This crank moves a robot's door through a friction clutch. It turns on a hub's journal, 10.94 mm across and 4.8 mm long, and is clamped against the hub's 18 mm face by a disc spring 22.5 mm across; the spring, 0.8 mm high when pressed, and a 1 mm washer share the journal. The clamping force is 425 N, and the crank should slip at about 1.4 N m. A shoulder screw with an M3 thread, 19 mm from the axis, drives the door's link. Two 5 mm proximity switches with 1.5 mm range look at the crank's end positions from 24 mm off the axis; their faces are 1 mm beyond the hub's face. Left and right doors both use it, 6,000 a year in all.

The journal leaves 4.8 - 0.8 - 1 = 3 mm for the crank, so it is 3 mm sheet. Steel suits all three jobs: it rubs against the hub, takes a thread and is seen by the switches.

The round end is 24 mm across, so the whole rim of the 22.5 mm spring bears on it. Its 11 mm bore is reamed to turn freely on the journal. The M3 thread for the link's pin is cut straight into the sheet at 19 mm.

The tip runs on past the pin to a round of 5 mm radius centred at 24 mm. That puts metal right under the switches, 1 mm from their faces, without a separate flag.

The outline is laser cut from S235 and symmetrical, so the same crank serves the other door. It is tumbled and zinc plated. The slip torque depends on the friction of the faces and must be set by trial.

The model, in build123d:

```python
"""Door crank. Its tip passes the pin, as a flag for the end sensors."""

import math
from build123d import *

LINKAGE_T = 3
CRANK = 19
CRANK_BORE = 11
END_SENSOR_R = 24


def polar(r, degrees, about=(0, 0)):
    return about[0] + r * math.cos(math.radians(degrees)), about[1] + r * math.sin(math.radians(degrees))


def holes(*patterns):
    """Round holes as a sketch; each pattern is (diameter, places)."""
    with BuildSketch() as sketch:
        for d, places in patterns:
            with Locations(*[p[:2] for p in places]):
                Circle(d / 2)
    return sketch.sketch


def eyes(r0, r1, apart):
    """Two round ends with straight flanks between them."""
    lean = math.degrees(math.acos((r0 - r1) / apart))
    with BuildSketch() as sketch:
        Polygon(polar(r0, -lean), polar(r1, -lean, (apart, 0)), polar(r1, lean, (apart, 0)), polar(r0, lean), align=None)
        Circle(r0)
        with Locations((apart, 0)):
            Circle(r1)
    return sketch.sketch


with BuildPart() as crank:
    with BuildSketch():
        add(eyes(12, 5, END_SENSOR_R))
        add(holes((CRANK_BORE, [(0, 0)]), (3, [(CRANK, 0)])), mode=Mode.SUBTRACT)
    extrude(amount=LINKAGE_T)

result = crank.part
```
